When a fitter plugs the wrist onto a robot's forearm, the innermost drive shaft has to find its partner. That partner is your part: a short shaft, turning inside a hollow one, that ends in a mitre gear.

Count distances back from the wrist's centre. The mitre gear has a 15 mm bore and lies from 16 to 34 mm, with a 6 mm spacer behind it. Ball bearings sit at 40 to 45 mm (15 x 24 x 5) and 170 to 175 mm (17 x 26 x 5). A 20 x 26 x 4 mm lip seal runs from 176 to 180 mm. The incoming shaft has 22 involute teeth of module 0.6, reaches 16 mm deep, and enters at 206 mm.

It turns at about 3,000 rpm both ways, with 8.4 N m at peak. The gear side is greased. The gear must be clamped, yet removable. Yearly need: 150.

The diameters have to grow in one direction, since both bearings go on from the gear's end: 15 mm for gear and first bearing, 17 mm for the second, then 20 mm for the seal. Between the bearings it is eased to 16.9 mm, so the rear one slides along freely to its ground seat.

The seal's end is also the thickest, which is where the socket goes. Its splines reach 14.7 mm across, leaving 2.6 mm of wall behind the mouth. The mouth is countersunk to guide the incoming shaft.

At the other end the shaft stops 17 mm from the centre, 1 mm inside the gear. An M5 end screw can then clamp the gear against its spacer, and a 5 mm key carries the torque. At 8.4 N m a 12 mm core sees about 25 MPa.

I turn it from quenched and tempered 42CrMo4. The socket is blind, and its splines end without a groove for a cutting tool to run out into, so it is spark-eroded, not broached. It is left unhardened, as its load is light: at 8.4 N m the flanks, 12 mm long and 1.1 mm high, see about 9 MPa even if only half the teeth carry. Only the seal's track is hardened.

CAD program (build123d, mm):

```python
"""J6 stub."""

import math
from typing import NamedTuple
from build123d import *

CUT = Mode.SUBTRACT
PITCH = {3: 0.5, 4: 0.7, 5: 0.8, 6: 1, 8: 1.25, 10: 1.5, 12: 1.75, 16: 2, 20: 2.5}  # ISO 261 coarse
TAP_DRILL = {3: 2.5, 4: 3.3, 5: 4.2, 6: 5, 8: 6.8, 10: 8.5, 12: 10.2, 16: 14, 20: 17.5}
CLEARANCE = {3: 3.4, 4: 4.5, 5: 5.5, 6: 6.6, 8: 9, 10: 11, 12: 13.5, 16: 17.5, 20: 22}  # ISO 273 medium
COUNTERBORE = {5: 10, 6: 11, 8: 15, 10: 18, 12: 20, 16: 26, 20: 36}
RING_FIT, SEAT_FIT = 0.007, 0.011  # a bearing's journal is ground this much over size, k5; a ground seat this much under, M6
PASSED, EASED = 0.01, 0.1  # where a ring only passes, a shaft is under size: g5 under a gear, h11 elsewhere
END_PLAY = 0.3
LEAD_IN = 0.5


class Holes(NamedTuple):
    """Like holes, sunk into a face against its normal."""
    face: Plane
    spots: list
    d: float
    depth: float
    tap: int = 0
    tap_depth: float = 0
    sink_d: float = 0
    sink: float = 0
    reamed: bool = False
    pitch: float = 0
    countersink: float = 0


class Screws(NamedTuple):
    """Like cap screws across a joint face, whose normal points to the heads. grip: metal under a head; sink: its counterbore; gasket: as squeezed."""
    face: Plane
    spots: list
    m: int
    length: float
    grip: float
    sink: float = 0
    gasket: float = 0

    def tapped(self, face=None, through=0):
        thread = math.ceil((through or self.length - self.grip) + 2 * PITCH[self.m])
        return Holes(face or self.face, self.spots, TAP_DRILL[self.m], thread + math.ceil(2 * PITCH[self.m]), self.m, thread)

    def cleared(self, face=None):
        thick = self.grip + self.sink
        return Holes((face or self.face).offset(thick), self.spots, CLEARANCE[self.m], thick + 0.5, sink_d=COUNTERBORE.get(self.m), sink=self.sink)


class Key(NamedTuple):
    """DIN 6885 A: width, height, length, depth in the shaft, depth in the hub."""
    w: float
    h: float
    length: float
    seat: float
    way: float


class Mitre(NamedTuple):
    """A straight mitre gear with its apex at the origin; front, back and set_at: its faces' and its set screw's distances from there."""
    module: float
    teeth: int
    front: float
    bore: float
    key: Key
    hub_d: float
    back: float
    cold: bool = False
    set_at: float = 0


class Splines(NamedTuple):
    """Hobbed 20 degree involute splines, and the bore and depth of their socket."""
    module: float
    teeth: int
    bore: float
    deep: float

    @property
    def tip(self):
        return self.module * (self.teeth + 2)

    @property
    def root(self):
        return self.module * (self.teeth - 2.5)

    @property
    def mouth(self):
        return self.module * (self.teeth + 3)


def polar(r, angle, about=(0, 0)):
    return about[0] + r * math.cos(math.radians(angle)), about[1] + r * math.sin(math.radians(angle))


def oblong(x0, y0, x1, y1, r=0):
    return [(x0, y0, r), (x1, y0, r), (x1, y1, r), (x0, y1, r)]


def flipped(plane):
    return Plane(plane.origin, plane.x_dir, -plane.z_dir)


KEY_5 = Key(5, 5, 12, 3, 2.3)
J6_MITRE = Mitre(2.5, 18, 16, 15, KEY_5, 28, 34, cold=True)
MITRE_KEY_AT, MITRE_SHAFT_END = 25, 17  # from the apex; the shaft ends inside the gear, so that its end screw clamps
END_SCREW, END_WASHER = (5, 12), (5.5, 18, 2)  # ISO 7380, ISO 7094
SHAFT_SPLINE = Splines(0.6, 22, 12.2, 18)
SPLINE_PLAY = 0.08
BACKLASH = 0.06  # of the module
SMALL_BEARING = (15, 28, 7)
STUB_BEARING, STUB_REAR_BEARING = (15, 24, 5), (17, 26, 5)  # 6802, 6803
STUB_SEAL = (20, 26, 4)
SHAFT_SPACER = 6
STUB_END = -206
BEARING_X = J6_MITRE.back + SHAFT_SPACER


def corners(points):
    """Each corner (x, y, radius) of a closed outline as its arc: start, middle, end and radius, negative for a right turn."""
    arcs = []
    for before, (x, y, *r), after in zip(points[-1:] + points[:-1], points, points[1:] + points[:1]):
        at, r = Vector(x, y), r[0] if r else 0
        back, on = (Vector(*before[:2]) - at).normalized(), (Vector(*after[:2]) - at).normalized()
        half = math.radians(back.get_angle(on)) / 2
        ends = (at + back * (r / math.tan(half)), at + (back + on).normalized() * (r / math.sin(half) - r), at + on * (r / math.tan(half))) if r else (at,) * 3
        arcs.append((*((p.X, p.Y) for p in ends), math.copysign(r, on.cross(back).Z)))
    return arcs


def sketch(points):
    arcs = corners(points)
    with BuildSketch() as drawn:
        with BuildLine():
            for (start, middle, end, r), following in zip(arcs, arcs[1:] + arcs[:1]):
                if r:
                    ThreePointArc(start, middle, end)
                if math.dist(end, following[0]) > 1e-6:
                    Line(end, following[0])
        make_face()
    return drawn.sketch.face()


def prism(plane, points, z0, z1, mode=Mode.ADD):
    extrude(plane.offset(z0) * sketch(points), amount=z1 - z0, dir=plane.z_dir, mode=mode)


def turned(profile, plane=Plane.XY, mode=Mode.ADD):
    """Revolves a half section of (radius, height) corners about the plane's normal."""
    revolve(Plane(plane.origin, plane.x_dir, -plane.y_dir) * sketch(profile), Axis(plane.origin, plane.z_dir), mode=mode)


def drill(*rows):
    for row in rows:
        r = row.d / 2
        wide, deep = (row.tap / 2, row.tap_depth) if row.tap else (row.sink_d / 2, row.sink) if row.sink else (r, 0)
        mouth = [(r, -deep), (wide, -deep)] if deep else []
        if row.countersink:
            wide, mouth = row.countersink / 2, [(r, r - row.countersink / 2)]
        with BuildPart() as cutter:
            turned([(0, -row.depth - r * math.tan(math.radians(20))), (r, -row.depth), *mouth, (wide, 0), (0, 0)])
        with Locations(row.face), Locations(*row.spots):
            add(cutter.part, mode=CUT)


def from_behind(spots):
    return [(x, -y) for x, y in spots]


def broken(profile, size=LEAD_IN):
    """A counter-clockwise half section with its square outer corners chamfered."""
    out = []
    for before, at, after in zip(profile[-1:] + profile[:-1], profile, profile[1:] + profile[:1]):
        back, on = ((Vector(*p) - Vector(*at)).normalized() for p in (before, after))
        sharp = at[0] > 0 and on.cross(back).Z > 0.999 and abs(back.X * back.Y) < 1e-6
        out += [(at[0] + way.X * size, at[1] + way.Y * size) for way in (back, on)] if sharp else [at]
    return out


def ring(bore, d, z0, z1):
    return [(bore / 2, z0), (d / 2, z0), (d / 2, z1), (bore / 2, z1)]


def key_plan(key, at=0):
    return oblong(-key.w / 2, at - key.length / 2, key.w / 2, at + key.length / 2, key.w / 2)


def keyseat(key, d, at):
    prism(Plane.YZ, key_plan(key, at), d / 2 - key.seat, d / 2, CUT)


def stepped(lands):
    """The outside of a shaft from its lands, each a diameter and its ends; a cone joins two that don't meet."""
    return [(d / 2, z) for d, *ends in lands for z in ends]


def shaft_profile(lands, bore=0, edge=LEAD_IN):
    return broken([(bore / 2, lands[0][1]), *stepped(lands), (bore / 2, lands[-1][-1])], edge)


def journal(bearing, z):
    return bearing[0] + RING_FIT, z, z + bearing[2]


def spline_hole(spline):
    radii = (spline.bore / 2 - 0.1, spline.module * spline.teeth / 2, spline.tip / 2 + spline.module / 4)
    flank = [polar(r, half_tooth(spline.module, spline.teeth, r) + math.degrees(SPLINE_PLAY / 2 / r)) for r in radii]
    with BuildSketch(mode=Mode.PRIVATE) as space:
        with BuildLine():
            ThreePointArc(flank)
            ThreePointArc(from_behind(flank))
            for x, y in flank[::2]:
                Line((x, y), (x, -y))
        make_face()
    with BuildSketch(mode=Mode.PRIVATE) as hole:
        Circle(spline.bore / 2)
        with PolarLocations(0, spline.teeth, 180):  # a space lies opposite the keyseat
            add(space.sketch)
    return hole.sketch.face()


def spline_socket(spline, end):
    extrude(Plane.XY.offset(end) * spline_hole(spline), amount=spline.deep, dir=(0, 0, 1), mode=CUT)


def ring_grooves(*grooves):
    for d, *ends in grooves:
        turned(ring(d, d + 10, *ends), mode=CUT)


def end_hole(face):
    return Screws(face, [(0, 0)], *END_SCREW, END_WASHER[2] + 1).tapped()


def half_tooth(module, teeth, r):
    """Half the angle that a 20 degree involute tooth takes up at radius r, in degrees."""
    involute = lambda a: math.tan(a) - a
    pressure = math.acos(min(1, module * teeth / 2 * math.cos(math.radians(20)) / r))
    return math.degrees((math.pi / 2 - BACKLASH / 2) / teeth + involute(math.radians(20)) - involute(pressure))


SHAFT_D = SMALL_BEARING[0]


def keyed_shaft(profile, keys, grooves=()):
    turned(profile)
    for at in keys:
        keyseat(KEY_5, SHAFT_D, at)
    ring_grooves(*grooves)


STUB_END_HOLE = end_hole(Plane.XY.offset(-MITRE_SHAFT_END))
STUB_SEATS = (-BEARING_X - STUB_BEARING[2], -175)  # the rear faces of its bearings
STUB_SEAL_Z = STUB_SEATS[1] - STUB_SEAL[2] - 1
STUB_D = STUB_SEAL[0]
QUILL_BORES = [(STUB_REAR_BEARING[1] - SEAT_FIT, STUB_SEAL_Z - 1, STUB_SEATS[1] + STUB_REAR_BEARING[2]), (STUB_BEARING[1] - SEAT_FIT, STUB_SEATS[0], -BEARING_X)]
STUB_LANDS = [(STUB_D - 1.5, STUB_END), (STUB_D - EASED, STUB_END + 2, STUB_SEATS[1] - END_PLAY), (STUB_REAR_BEARING[0] + RING_FIT, STUB_SEATS[1] - END_PLAY, QUILL_BORES[0][2]),
              (STUB_REAR_BEARING[0] - EASED, QUILL_BORES[0][2] + 1, STUB_SEATS[0]), journal(STUB_BEARING, STUB_SEATS[0]), (SHAFT_D - PASSED, 1 - BEARING_X, -MITRE_SHAFT_END)]
STUB = shaft_profile(STUB_LANDS, 0, 0.3)
STUB_HOLE = Holes(flipped(Plane.XY.offset(STUB_END)), [(0, 0)], SHAFT_SPLINE.bore, SHAFT_SPLINE.deep + 3, countersink=SHAFT_SPLINE.mouth)

with BuildPart() as stub:
    keyed_shaft(STUB, [-MITRE_KEY_AT])
    drill(STUB_HOLE, STUB_END_HOLE)
    spline_socket(SHAFT_SPLINE, STUB_END)

result = stub.part
```
